Behind the foot of an industrial robot, a box joins the base casting to a plate that carries two cable sockets. It houses the leads between them. Positions are x across and y down from the box's middle, on the casting's flat vertical face.

- Casting: M6 threads at (±75, ±36), and one for an earth screw at (-72, -14).
- Leads enter through a rubber grommet at (-27, 14), made for a 40 mm hole in a 2 mm wall.
- Socket plate: 240 × 134 mm, sealed all round by a flat gasket, held by six M4 screws at x = -110, 30 and 110, y = ±57.
- Socket screws come through the plate at y = ±51.5, between x = -92 and 8.
- Leads up to 14 mm thick must bend inside: at least 70 mm clear depth.
- The floor is 97 mm below the middle.
- Coolant splash; cables get pulled and kicked.
- 300 a year.

The grommet's groove settles the sheet at 2 mm. At 300 a year I cut DC01 by laser and fold it, which needs no tool of its own. The box is 81 mm deep, so 79 mm is clear inside.

The top and bottom walls fold inward again as 18 mm lips, which give the gasket a flat seat and the plate's screws somewhere to hold. Two millimetres is under three turns of M4, so the lips have 5.4 mm holes for clinch nuts. Between x = -98 and 14 the lips are cut back to y = ±55, clear of the socket screws.

The end walls are plain flaps that meet the others with 0.1 mm gaps. Next to the casting, where the bends meet, each corner also has an opening about 4 mm across. These four corners are welded shut, with filler wire in the openings, which keeps coolant out and stiffens the open box against a kick. Powder coating follows. The four fixing holes and the earth screw's hole are 6.6 mm.

The part in OpenSCAD (millimetres):

```openscad
/*
Connector box, drawn lying on its floor, whose outside (z = 0) goes against the base.

x runs across the robot, y down it, and z away from the casting. The directions that the planes below name are the robot's, and hold for BOX_AT only.
*/

$fn = 96;
eps = 0.01;

CLEARANCE = 6.6;  // M6

BOX_DEEP = 81;
BOX_WIDE = 240;
BOX_HIGH = 134;
BOX_SHEET = 2;
BOX_BEND = 2;
BOX_LIP = 18;
BOX_GROMMET = [-27, 14];  // the harness leaves the box here
GROMMET_HOLE = 40;
CLINCH_HOLE = 5.4;
BOX_SCREWS = [for (x = [-75, 75], y = [-36, 36]) [x, y]];
EARTH_SCREW = [-72, -14];
PLATE_SCREWS = [for (y = [-110, 30, 110], z = [-57, 57]) [y, z]];
BOX_SEAM = 0.1;  // between the flaps at each corner, which is welded shut
SOCKETS = [[-76, 0], [-8, 0]];  // power and signal
LIP_NOTCH = [SOCKETS[0][0] - 22, SOCKETS[1][0] + 22, 55];  // clears the sockets' screws

wide = BOX_WIDE / 2;
high = BOX_HIGH / 2;
t = BOX_SHEET;
r = BOX_BEND;
reach = wide - t - BOX_SEAM;  // the flaps meet corner to corner

// A closed loop of sheet, standing on y = 0, with a bend at each corner.
module loop(width, height) {
    difference() {
        offset(r = r + t) bend_centres(width, height);
        offset(r = r) bend_centres(width, height);
    }
}

module bend_centres(width, height) {
    translate([-width / 2 + r + t, r + t])
        square([width - 2 * (r + t), height - 2 * (r + t)]);
}

module lip() {
    difference() {
        loop(BOX_HIGH, BOX_DEEP);
        translate([-(high - BOX_LIP), BOX_DEEP - t - 1])
            square([2 * (high - BOX_LIP), t + 2]);
    }
}

module side() {
    intersection() {
        loop(BOX_WIDE, BOX_DEEP + 10);
        translate([-wide, 0]) square([BOX_WIDE, BOX_DEEP]);
    }
}

// Holes through a sheet whose underside is at z.
module holes(d, at, z = 0) {
    for (p = at)
        translate([p[0], p[1], z - eps]) cylinder(d = d, h = t + 2 * eps);
}

module shell() {
    difference() {
        rotate([90, 0, 90])
            linear_extrude(height = 2 * reach, center = true) lip();
        for (way = [0, 1])
            mirror([way, 0, 0])
                translate([wide - r - t, -high - 1, -1])
                    cube([r + t + 1, BOX_HIGH + 2, r + t + 2]);
    }
    rotate([90, 0, 0])
        linear_extrude(height = BOX_HIGH - 2 * (r + t), center = true) side();
    for (way = [0, 1])
        mirror([way, 0, 0])
            translate([wide - t, BOX_SEAM + t - high, r + t + 1])
                cube([t, BOX_HIGH - 2 * (t + BOX_SEAM), BOX_DEEP - r - t - 1]);
}

difference() {
    shell();
    holes(GROMMET_HOLE, [BOX_GROMMET]);
    holes(CLEARANCE, concat(BOX_SCREWS, [EARTH_SCREW]));
    translate([0, 0, BOX_DEEP - t - eps])
        linear_extrude(height = t + 2 * eps)
            offset(r = 1)
                translate([LIP_NOTCH[0] + 1, -LIP_NOTCH[2] + 1])
                    square([LIP_NOTCH[1] - LIP_NOTCH[0] - 2, 2 * LIP_NOTCH[2] - 2]);
    holes(CLINCH_HOLE, PLATE_SCREWS, BOX_DEEP - t);
}
```
